Eight of these nozzles rinse 25 spinning 150 mm wafers with deionised water and together must pass at least 5 l/min at 1.7 to 2.1 bar; 1,600 are needed a year. Each sits in an M8 × 1 hole, tapped 7 mm deep, in the flat face of a manifold, 15 mm from the next, and reaches through a 13 mm hole in gasket and bowl wall toward the wafers, whose edges pass some 65 mm from its tip and where neighbouring sprays must overlap. A pressed-in swirl disc, 4.58 mm across and 2.5 mm thick, sets the water turning and lets it out within a 3.6 mm circle; the rotor passes 22.5 mm from the manifold face and needs 8 mm of clearance, and the water may pick up neither particles nor metal ions.

Each nozzle's share is 5 / 8 = 0.63 l/min, which leaves the 1.4 mm orifice at 6.8 m/s. I turn it from PVDF, which gives the water no metal ions.

The swirl disc is pressed into a 4.5 mm bore and stands on a 0.4 mm ledge, against which the flow holds it. Behind it lies a 3.7 mm room, just wide enough to leave the disc's outlets open, and a cone leads the turning water into the orifice. The mouth flares at 90°, clear of a spray that I estimate at 50°. At 65 mm that spray is 2 × 65 × tan 25° = 61 mm wide, so neighbours at 15 mm pitch overlap well. Angle and flow are to be tested.

The tip stands 13 mm from the manifold, which leaves 9.5 mm to the rotor. The hexagon is 10 mm across flats, 11.5 mm over its corners, so it passes the 13 mm hole with the nozzle already screwed in.

CAD program (CadQuery, mm):

```python
"""Nozzle. By estimate, still to be tested, eight cones of about 50 degrees pass 6.4 l/min with 1.9 bar at the machine's inlet"""

import math
import cadquery as cq

NOZZLE_THREAD = 8
NOZZLE_SHANK = 7
NOZZLE_ORIFICE = 1.4
NOZZLE_HEX, NOZZLE_COLLAR, NOZZLE_L, NOZZLE_BORE, SWIRL_ROOM, NOZZLE_RELIEF = (10, 11), (9.5, 6), 13, (4.5, 13), (3.7, 16), (6.7, 1.5)
CONE_ANGLE = 118
CONE_SLOPE = 1 / math.tan(math.radians(CONE_ANGLE / 2)) / 2  # depth for each mm of diameter


def half_section(*points):
    """(diameter, z) round the section of a turned piece."""
    return cq.Workplane("XZ").polyline([(d / 2, z) for d, z in points]).close()


(flats, high), (bore, deep), (neck, relief), tip = NOZZLE_HEX, NOZZLE_BORE, NOZZLE_RELIEF, -NOZZLE_L
ledge, room, floor, (collar, reach) = NOZZLE_SHANK - deep, SWIRL_ROOM[0], NOZZLE_SHANK - SWIRL_ROOM[1], NOZZLE_COLLAR

corners = flats / math.cos(math.radians(30))
hexagon = cq.Workplane("XY", origin=(0, 0, -high)).polygon(6, corners).extrude(high - reach)

body = half_section(
    (0, NOZZLE_SHANK),
    (NOZZLE_THREAD - 1.2, NOZZLE_SHANK),
    (NOZZLE_THREAD, NOZZLE_SHANK - 0.6),
    (NOZZLE_THREAD, relief),
    (neck, relief),
    (neck, 0),
    (collar, 0),
    (collar, tip + 1),
    (collar - 2, tip),
    (0, tip),
).revolve(360, (0, 0, 0), (0, 1, 0))

passage = half_section(
    (0, NOZZLE_SHANK),
    (bore, NOZZLE_SHANK),
    (bore, ledge),
    (room, ledge),
    (room, floor),
    (NOZZLE_ORIFICE, floor - CONE_SLOPE * (room - NOZZLE_ORIFICE)),
    (NOZZLE_ORIFICE, tip + 1),
    (NOZZLE_ORIFICE + 2, tip),
    (0, tip),
).revolve(360, (0, 0, 0), (0, 1, 0))

result = hexagon.union(body).cut(passage)
```
